A key switch and a battery gauge are to sit sunk into the sloping lid of a mower's electrics box, where branches can't catch them. The lid is 2 mm sheet at 30 degrees, with an opening of 46 x 200 mm whose long sides lie level. From the opening's middle, the switch is 45 mm to one side and needs a 19 mm panel hole; the gauge is 35 mm to the other side and snaps into 26 x 46 mm. The gauge stands 3 mm above its panel and the switch's head 5 mm; the key, which stays in while mowing, reaches 22 mm above the panel. Rain that gathers must run off through two tubes of 6 mm bore, which meet the recess at its lower side, 88 mm from the middle each way and 11 mm below the lid's outer face. No water may enter the box. The order is 300 a year.

Rain decides the form: a pan with a floor and four walls, open only toward the lid. It is laser-cut from 2 mm S235 and folded up on all four sides. The corners are welded shut when the pan is welded under the lid. For that, each wall runs on past its fold to 0.2 mm from the next wall's inner face, so that the walls all but meet edge to edge. Walls that ended 4 mm short would leave a 5.7 mm slot at each corner, too wide to weld in 2 mm sheet. At the foot of each corner, where the folds end, a hole about 3 mm wide remains, which the weld fills.

Outside it measures 50 x 204 mm, so its inner faces line up with the 46 x 200 mm opening. Walls 18 mm high put the floor 18 mm below the lid's outer face, deep enough to sink the gauge and the switch's head. The key is not sunk by that: uncut, it stands 4 mm above the lid's outer face, where a branch can catch it. The key switch's designer is therefore asked to cut the key's grip down by 6 mm, so that it ends 2 mm below that face; 11 mm is left to hold. A pan 6 mm deeper would sink the whole key, but with the tubes where they are, the water left below them would reach the switch and the gauge.

The floor has a 19.3 mm hole for the switch and the 26 x 46 mm cutout for the gauge. Two 6 mm drain holes go through the lower wall, in line with the tubes. Their edges stay 4 mm above the floor, clear of the fold, so a little water remains in the low corner. Switch and gauge must therefore be sealed types. The pan is powder-coated with the lid.

CAD program (FreeCAD, mm):

```python
"""Switch tray. Its corners are welded shut when it is welded into the lid.

It is drawn upside down, about the opening's middle: z = 0 is the floor's underside, 20 below the lid's outer face, and the lower wall is at -x.
"""

import math

import FreeCAD as App
import Part
from FreeCAD import Vector

SHEET = 2
PANEL_SIZE = (50, 204)
PANEL_DEEP = 18
CORNER_GAP = 0.2  # from a wall's end to the next wall's inner face; the weld closes it
DRAIN_BORE = 6
DRAIN_DOWN = 11
DRAIN_Y = 88


def flange(a, b, gauge, height):
    """Folds the edge a to b of a plate whose top is z = 0, down to that height; the plate lies to the left. The wall runs on past its fold, almost to the next wall."""
    run = b - a
    way = Vector(run).normalize()
    out = Vector(way.y, -way.x, 0)

    def at(x, z):
        return a + out * x + Vector(0, 0, z)

    def middle(radius):
        return at(radius * math.sqrt(0.5), radius * math.sqrt(0.5) - 2 * gauge)

    section = [
        Part.Arc(at(0, 0), middle(2 * gauge), at(2 * gauge, -2 * gauge)),
        Part.LineSegment(at(2 * gauge, -2 * gauge), at(gauge, -2 * gauge)),
        Part.Arc(at(gauge, -2 * gauge), middle(gauge), at(0, -gauge)),
        Part.LineSegment(at(0, -gauge), at(0, 0)),
    ]
    fold = Part.Face(Part.Wire([curve.toShape() for curve in section])).extrude(run)

    further = gauge - CORNER_GAP
    wall = [(gauge, -2 * gauge), (2 * gauge, -2 * gauge), (2 * gauge, height), (gauge, height)]
    outline = Part.makePolygon([at(x, z) - way * further for x, z in wall + wall[:1]])
    return [fold, Part.Face(outline).extrude(run + way * (2 * further))]


def tray(xs, ys, gauge, depths):
    """A plate with the given outside sizes, folded down at its -y, +x, +y and -x edges; 0 leaves an edge flat."""
    inset = [2 * gauge * bool(depth) for depth in depths]
    x0, x1, y0, y1 = xs[0] + inset[3], xs[1] - inset[1], ys[0] + inset[0], ys[1] - inset[2]
    corners = [Vector(x0, y0, 0), Vector(x1, y0, 0), Vector(x1, y1, 0), Vector(x0, y1, 0)]
    plate = Part.makeBox(x1 - x0, y1 - y0, gauge, Vector(x0, y0, -gauge))
    flanges = []
    for a, b, depth in zip(corners, corners[1:] + corners[:1], depths):
        if depth:
            flanges += flange(a, b, gauge, -depth)
    return plate.multiFuse(flanges).removeSplitter()


KEY_Y, GAUGE_Y, GAUGE_CUT = 45, -35, (26, 46)

part = tray(*[(-size / 2, size / 2) for size in PANEL_SIZE], SHEET, [PANEL_DEEP] * 4)

cuts = [Part.makeCylinder(19.3 / 2, SHEET, Vector(0, -KEY_Y, -SHEET))]
for s in (-1, 1):
    drain = Vector(-PANEL_SIZE[0] / 2, s * DRAIN_Y, DRAIN_DOWN - SHEET - PANEL_DEEP)
    cuts.append(Part.makeCylinder(DRAIN_BORE / 2, SHEET, drain, Vector(1, 0, 0)))
cuts.append(Part.makeBox(*GAUGE_CUT, SHEET, Vector(-GAUGE_CUT[0] / 2, -GAUGE_Y - GAUGE_CUT[1] / 2, -SHEET)))

for cut in cuts:
    part = part.cut(cut)

result = part
Part.show(result)
```
